The hollow part of a sliding needle that also works as a gas valve. Heights are from the foot of the fixed seal carrier, upwards; the needle moves down.

- O-rings for a 1.5 mm needle, cord 1 mm, centred at 7.25 and 11 mm. Above 14 mm lies a gas chamber; below the rings is open air.
- At rest the tube's lower end is at 4.5 mm. A solid tip closes it, a solid stem starts at 42 mm; each has a 0.76 mm spigot 3 mm long, brazed into the tube.
- The septum's underside is at -6.8 mm.

Two side openings must do this:

- 0 mm: the lower one shut between the rings.
- 5 mm: the lower one open below them.
- 21 mm: lower in the vial, upper in the chamber.
- 28 mm: the upper one shut between the rings.
- 34 mm: the upper one open below them.

30 N along the axis, 210 °C, solvents. One per instrument, 300 a year.

The stops fix the holes. At rest the lower one must lie between the rings, near 9.1 mm; it is at 9.0, which is 4.5 mm from the tube's end. The upper must be there after 28 mm of travel, so it sits 28 mm higher, at 32.5 mm. At 21 mm the lower hole is then at -12, inside the vial, and the upper at 16, in the chamber. At 5 and 34 mm the holes stand at 4 and 3 mm, below both rings.

Holes of 0.5 mm fit easily in the 2.75 mm of free space between the rings. Each goes through one wall only.

The tube is cut from 316 needle tubing, 1.5 by 0.8 mm, to 37.5 mm, the distance from tip to stem. The bore fits both spigots, which end clear of the holes. At a hole about 1.1 mm² of metal remains, so 30 N gives 28 MPa.

After drilling it is polished, because any burr would cut the O-rings. At 34 mm the joint with the stem stands at 8 mm, past the upper ring, so the joints are polished flush after brazing too.

The part in CadQuery (millimetres):

```python
"""Needle tube. z = 0 is its lower end, which at rest lies 4.5 mm above the seal carrier's foot."""

import cadquery as cq

NEEDLE_D = 1.5
NEEDLE_BORE = 0.8
TUBE_L = 37.5
SIDE_HOLES = (4.5, 32.5)

tube = cq.Workplane("XY").circle(NEEDLE_D / 2).circle(NEEDLE_BORE / 2).extrude(TUBE_L)

# from the axis out through the front wall only
side_holes = (
    cq.Workplane("XZ")
    .pushPoints([(0, z) for z in SIDE_HOLES])
    .circle(0.5 / 2)
    .extrude(NEEDLE_D)
)

result = tube.cut(side_holes)
```
